Please design the fixed post that hangs from the inlet spider and carries the inner half of a repelling magnet bearing. All heights are from the spider's underside.

The spider has a 14.5 mm bore from 9.5 mm below to 2 mm above, then M14 x 1 up to 7 mm, where a 3 mm lock nut sits. Nothing may pass 13 mm above. Six ring magnets, 23 mm outside, 16 mm bore (G7) and 3 mm thick, go with their lowest face 31.35 mm below; the height must be adjustable from above to a few hundredths. A nut 3 mm thick with an M16 x 1 thread clamps them.

Round the magnets spins a 24 mm bore. Below them it opens to 28 mm, with a floor at 41.5 mm. From that floor the shaft's 5.7 mm tip rises to 28.4 mm below. A dry 6 x 15 x 5 bearing must surround it to catch the shaft in a knock. A 3 mm key has to reach the shaft's end from above. High vacuum; 2,000 a year.

The post does two jobs that need different fits: it centres the magnets and sets their height. A 14.48 mm pilot, 9 mm long, centres it in the spider with 0.02 mm of play. The M14 x 1 thread above only sets height; 0.01 mm is 3.6 degrees of turn, made with a screwdriver in a 1.6 mm slot across the top.

The magnets slide on a 16 mm shank and rest on a 23 mm flange, no wider than they are, so it clears the spinning parts. The M16 x 1 thread starts just below the top magnet's upper face, so the nut can pull the stack tight.

The flange is 9 mm tall and holds the catch bearing in a 14.99 mm press seat, with a circlip groove below. Behind it a 12.5 mm relief keeps the inner ring free. A 9 mm bore lets the key through.

It is turned from 304 stainless steel in one piece, which is clean in vacuum and barely magnetic.

CAD program (OpenSCAD, mm):

```openscad
// Magnet post, upright as it hangs. z = 0 is its lower end, 40.35 mm below the spider's underside.
// ROTOR_Z, CARRIER_Z, SPIDER_Z and POST_Z are heights above the pump's foot.

$fn = 96;

HEIGHT = 195;
LIP = 8;
CLIP_SLOT = 1.1;
BACKUP_CLIP = [15.7, 2, 3.7, 4.2, 1.7];
ROTOR_Z = 108;
WELL_Z = 19;
SPIDER_T = 10;
SPIDER_Z = HEIGHT - LIP - SPIDER_T;
SPIDER_THREAD_Z = 2;
// the pilot centres the post, the thread only sets its height
PILOT_D = 14.5;
PILOT_PLAY = 0.02;
LOCK_THREAD = [14, 1];
POST_THREAD = [16, 1];
POST_BORE = 9;
POST_FLANGE = 9;
NUT_D = 23;
NUT_H = 3;
SLOT_W = 1.6;
SLOT_DEPTH = 1;
RINGS = 6;
RING_H = 3;
PRELOAD = 0.15;
CARRIER_Z = ROTOR_Z + WELL_Z + 0.5;
RING_Z = 18;
BACKUP_OD = 15;
BACKUP_W = 5;
BACKUP_Z = 2.4;
BACKUP_CLEAR_D = 12.5;
POST_Z = CARRIER_Z + RING_Z + PRELOAD - POST_FLANGE;
POST_H = HEIGHT - LIP + 1 - POST_Z;
POST_NUT_Z = POST_FLANGE + RINGS * RING_H;
PILOT_TOP = SPIDER_Z + SPIDER_THREAD_Z - 2 - POST_Z;

thread = POST_THREAD[0];
lock = LOCK_THREAD[0];
pilot = PILOT_D - PILOT_PLAY;
seat = BACKUP_OD - 0.01;
back = BACKUP_Z + BACKUP_W;

// Half the section of the turned piece.
module section() {
    polygon([
        [seat / 2, 0.3], [seat / 2 + 0.3, 0],
        [NUT_D / 2 - 1.5, 0], [NUT_D / 2, 1.5],
        [NUT_D / 2, POST_FLANGE],
        [thread / 2, POST_FLANGE],
        [thread / 2, POST_NUT_Z + NUT_H],
        [pilot / 2, POST_NUT_Z + NUT_H + 0.5],
        [pilot / 2, PILOT_TOP - 0.5],
        [lock / 2, PILOT_TOP],
        [lock / 2, POST_H - 0.7], [lock / 2 - 0.7, POST_H],
        [POST_BORE / 2, POST_H],
        [POST_BORE / 2, back + 0.5],
        [BACKUP_CLEAR_D / 2, back + 0.5],
        [BACKUP_CLEAR_D / 2, back],
        [seat / 2, back]
    ]);
}

module post() {
    difference() {
        rotate_extrude() section();

        // clip groove
        translate([0, 0, BACKUP_Z - CLIP_SLOT])
            cylinder(d = BACKUP_CLIP[0], h = CLIP_SLOT);

        // screwdriver slot
        translate([0, 0, POST_H])
            cube([SLOT_W, NUT_D, 2 * SLOT_DEPTH], center = true);
    }
}

post();
```
